Side plate of a small belt conveyor that rides on a scale. Datum: inner face y 0, drum axes z 0, belt's middle x 0.

- Drive drum at x -310: bearing 15 x 32 x 9; its 15 mm shaft runs on outward to a pulley that starts at y 18.
- Idle drum's block, 16 thick: its tongue, 35.9 high, reaches in to x 216, its shoulder stands at x 268, and it moves ±5. Two M5 screws clamp it from below at x 228 and 250, y 8. An M6 jack screw on z 0 pushes back at x 188.
- Cross bars: M6 at x 0 and ±170, z 0 and 20. Bed: M5 at x ±85, z 15.
- Seat at z -30, with 6 mm pins standing 10 high at x ±130, y 11.
- Latch plate outside: two M4 at x ±6, z -13.
- The belt loop, 66 high inside, must slide off over it.
- 300 N at the idle drum.
- 200 a year.

Everything here is located from one face, so I mill it from 6061-T6 flat bar, which is also light on the scale, and anodise it. At 60 high it leaves the belt 3 mm above and below; at 16 thick it stays 2 clear of the pulley.

The bearing seat is 9.2 deep, so 0.2 of float keeps length errors off the balls. Behind it a 26 bore goes right through for the shaft and leaves a shoulder for the outer ring.

The other end is a fork, 36 high, with two 12 mm arms. Slots in the lower arm let the clamp screws travel 10. This arm is clamped to the block and may take the load alone. It is weakest at the inner slot, where, with the drum run out to x 315, 300 N x 92 mm = 27.6 N m meets (16 - 5.5) x 12² / 6 = 252 mm³. That is about 110 MPa, still under half the yield stress.

The M6 and M5 heads are sunk in counterbores. The pin holes are 6.5 wide and 12 deep, so the conveyor lifts off freely.

CAD program (CadQuery, mm):

```python
"""Rear conveyor side."""

import cadquery as cq

BOTH = (-1, 1)
PITCH = {3: 0.5, 4: 0.7, 5: 0.8, 6: 1, 8: 1.25, 16: 2}
CLEAR = {3: 3.4, 4: 4.5, 5: 5.5, 6: 6.6, 8: 9, 16: 17}
COUNTERBORE = {5: (10, 5.5), 6: (11, 6.5)}  # across, deep
BEARING = {6001: (12, 28, 8, 17.1), 6002: (15, 32, 9, 20.4)}  # bore, outside, width, over the inner ring
HOUSING_PLAY = 0.012
PIN_PLAY = 0.5
DRUM_FLOAT = 0.2
LEAD = 0.5  # lead-in chamfer of seats and shaft ends
DRUM_X = 310
SIDE_H = 60
SIDE_T = 16
SIDE_END = 263
FORK_X = 188
FORK_H = 36
FORK_R = 7
TONGUE_R = 3.5
CLAMP_XS, TAKE_UP_TRAVEL = (228, 250), 10
BEARING_RELIEF = 26
BAR_XS = (-170, 0, 170)
BAR_SCREW_ZS = (0, 20)
BED_TAB_X = 85
BED_SCREW_Z = 15
CHEEK_T = 10
PIN_X, PIN_D, PIN_L = 130, 6, 20
KEEPER_RISE = 17
KEEPER_SCREW_X = 6

# Inner face on y = 0, the drums' axes at z = 0.
side = (
    cq.Workplane("XZ")
    .moveTo(-DRUM_X, -SIDE_H / 2)
    .lineTo(SIDE_END, -SIDE_H / 2)
    .lineTo(SIDE_END, SIDE_H / 2)
    .lineTo(-DRUM_X, SIDE_H / 2)
    .threePointArc((-DRUM_X - SIDE_H / 2, 0), (-DRUM_X, -SIDE_H / 2))
    .close()
    .extrude(-SIDE_T)
)

# fork for the take-up block, its arms chamfered at the mouth
fork = (
    cq.Workplane("XZ")
    .polyline([
        (FORK_X, -FORK_H / 2),
        (SIDE_END - TONGUE_R, -FORK_H / 2),
        (SIDE_END, -FORK_H / 2 - TONGUE_R),
        (SIDE_END, FORK_H / 2 + TONGUE_R),
        (SIDE_END - TONGUE_R, FORK_H / 2),
        (FORK_X, FORK_H / 2),
    ])
    .close()
    .extrude(-SIDE_T)
    .edges("|Y and <X")
    .fillet(FORK_R)
)
side = side.cut(fork)

# housing seat 6002 with a lead-in; the drive journal passes
side = (
    side.copyWorkplane(cq.Workplane("XZ", origin=(-DRUM_X, 0, 0)))
    .cboreHole(BEARING_RELIEF, BEARING[6002][1] + HOUSING_PLAY, BEARING[6002][2] + DRUM_FLOAT)
    .faces("<Y")
    .edges(cq.selectors.NearestToPointSelector((-DRUM_X, 0, 0)))
    .chamfer(LEAD)
)

# screws from the outer face, points as (z, x)
outer = cq.Workplane("ZX", origin=(0, SIDE_T, 0))
keeper_screws = [(KEEPER_RISE - SIDE_H / 2, s * KEEPER_SCREW_X) for s in BOTH]
side = (
    side.copyWorkplane(outer)
    .pushPoints([(z, x) for x in BAR_XS for z in BAR_SCREW_ZS])
    .cboreHole(CLEAR[6], *COUNTERBORE[6])
    .copyWorkplane(outer)
    .pushPoints([(BED_SCREW_Z, s * BED_TAB_X) for s in BOTH])
    .cboreHole(CLEAR[5], *COUNTERBORE[5])
    # blind threads; the core hole goes three pitches further
    .copyWorkplane(outer)
    .pushPoints(keeper_screws)
    .hole(4, 10)
    .copyWorkplane(outer)
    .pushPoints(keeper_screws)
    .hole(round(4 - PITCH[4], 1), 10 + 3 * PITCH[4])
)

# pin seats in the underside, points as (y, x)
side = (
    side.copyWorkplane(cq.Workplane("YX", origin=(0, 0, -SIDE_H / 2)))
    .pushPoints([(SIDE_T - CHEEK_T / 2, s * PIN_X) for s in BOTH])
    .hole(PIN_D + PIN_PLAY, PIN_L / 2 + 2)
    .faces("<Z")
    .edges("%CIRCLE")
    .chamfer(LEAD)
)

# clamp slots through the lower arm
side = (
    side.copyWorkplane(cq.Workplane("XY", origin=(0, 0, -SIDE_H / 2)))
    .pushPoints([(x, SIDE_T / 2) for x in CLAMP_XS])
    .slot2D(TAKE_UP_TRAVEL + CLEAR[5], CLEAR[5])
    .cutBlind(SIDE_H / 2)
)

result = side
```
